Two long steel shafts run one inside the other in a robot's forearm, at different speeds. The inner one, 25 mm across and 996 mm long, would whirl at about 3,300 rpm, which its motor can reach, unless it is steadied half way along. The outer one is bored 30 mm.

Support is wanted from 490 to 510 mm, measured from the inner shaft's motor end. The part has to slide on over the shaft's other end, which is 24 mm across, and later come out with the inner shaft when the motor is changed. There is grease between the shafts, and only side load from slight unbalance. Annual need is 200.

Bronze against steel, greased, suits a light rubbing contact, so this is a plain ring of phosphor bronze, turned and bored from cored bar.

It must leave with the inner shaft, so it belongs to that one. The bore is 25.1, which slides over the 25 mm shaft and leaves 0.05 mm all round for adhesive. A press fit would have to be driven along half a metre of shaft.

The outside is 29.6 in the 30 bore. That gives 0.2 mm of play all round: the ring leaves the shaft free in normal running and catches it as soon as it starts to bow. The wall is 2.25 mm.

A length of 20 mm spreads the contact, and 0.5 mm chamfers help the ring into the bore.

The part in FreeCAD (millimetres):

```python
"""Steady ring, along z. Its end nearer the motor lies on z = 0, which is 490 mm from the inner shaft's motor end."""

import FreeCAD as App
import Part
from FreeCAD import Vector

bore = 25.1
d = 29.6
long = 20
size = 0.5

ring = Part.makeCylinder(d / 2, long).cut(Part.makeCylinder(bore / 2, long))

# A turned profile with its outside corners chamfered.
corners = [e for e in ring.Edges if isinstance(e.Curve, Part.Circle)]
part = ring.makeChamfer(size, corners)

result = part
Part.show(result)
```
